A teaching gearbox has shaft places that stay empty until a class rebuilds it, and each holds two brass bushes that must not fall into the gears meanwhile. The bushes face each other on one axis with their flanges 11.2 mm apart, and each has a 3.05 mm bore 2.5 mm long; gear teeth pass 2.65 mm from that axis. The piece doesn't turn and carries only the bushes' own weight and shaking, it must stay put while the outer half of the housing is fitted over it, and 8,000 are needed a year.

The task is to fill the gap between two flanges, so it is a strut 10.9 mm long between its shoulders. That leaves 0.3 mm of play, and the housing can close without forcing it.

A peg at each end enters a bush. One is 3.09 mm and is pressed into the inner bush, so the piece stands by itself during assembly. The other is 2.75 mm, and the outer bush slips over it.

The end flanges are 4.7 mm in diameter, which leaves 0.3 mm to the passing teeth. Between them the body is a cross of 1.2 mm ribs. A solid round would be thick enough to sink as it cools.

It is moulded in ABS, lying on its side. With the parting through the axis, the ribs and both flanges leave the mould without slides. Plain faces square to the parting would have no draft and would drag, so they have 1° each, narrowing away from the parting. This thins the standing rib and the flanges from 1.2 mm to about 1.1 mm at their outer edges. At the parting the shoulders keep their 10.9 mm.

The part in CadQuery (millimetres):

```python
"""Spacer. Keeps the eyelets of a spare shaft place in their seats. Its lower peg is pressed into the inner one, and the outer slips over the upper."""

import cadquery as cq

LEAD_IN = 0.3
DRAFT_SLOPE = 0.0175  # 1 degree, both ways from the parting on y = 0
SPACER_FROM, SPACER_TO, SPACER_D, SPACER_WALL = 6, 17.8, 4.7, 1.2
EYELET_BORE = 3.05
EYELET_T = 0.3
SPACER_L = SPACER_TO - SPACER_FROM - 2 * EYELET_T - 0.3


def drafted(plane, origin, wide, high):
    """A section that is so wide at the parting and so high across it, and narrows with its draft both ways."""
    foot, top = wide / 2, high / 2
    edge = foot - top * DRAFT_SLOPE
    return (
        cq.Workplane(plane, origin=origin)
        .polyline([(-foot, 0), (-edge, -top), (edge, -top), (foot, 0), (edge, top), (-edge, top)])
        .close()
    )


half, rib = SPACER_L / 2, SPACER_WALL
web = half - rib / 2
spacer = drafted("XY", (0, 0, -web), SPACER_D - 0.4, rib).extrude(2 * web)
spacer = spacer.union(drafted("XY", (0, 0, -web), rib, SPACER_D - 0.4).extrude(2 * web))  # the standing rib
for s in (-1, 1):  # flanges, made round by the cylinder
    spacer = spacer.union(drafted("ZY", (SPACER_D, 0, s * web), rib, 2 * SPACER_D).extrude(2 * SPACER_D))
spacer = spacer.intersect(cq.Workplane("XY").cylinder(2 * SPACER_L, SPACER_D / 2))
for s, peg in ((-1, EYELET_BORE / 2 + 0.02), (1, EYELET_BORE / 2 - 0.15)):
    end = [(0, web), (peg, web), (peg, half + 1.7), (peg - 2 * LEAD_IN, half + 1.7 + 2 * LEAD_IN), (0, half + 1.7 + 2 * LEAD_IN)]
    spacer = spacer.union(
        cq.Workplane("XZ").polyline([(r, s * z) for r, z in end]).close().revolve(360, (0, 0, 0), (0, 1, 0))
    )
# trims the pegs to 2 long, with draft on their ends
spacer = spacer.intersect(drafted("ZY", (SPACER_D, 0, 0), SPACER_L + 4, 2 * SPACER_D).extrude(2 * SPACER_D))

result = spacer
```
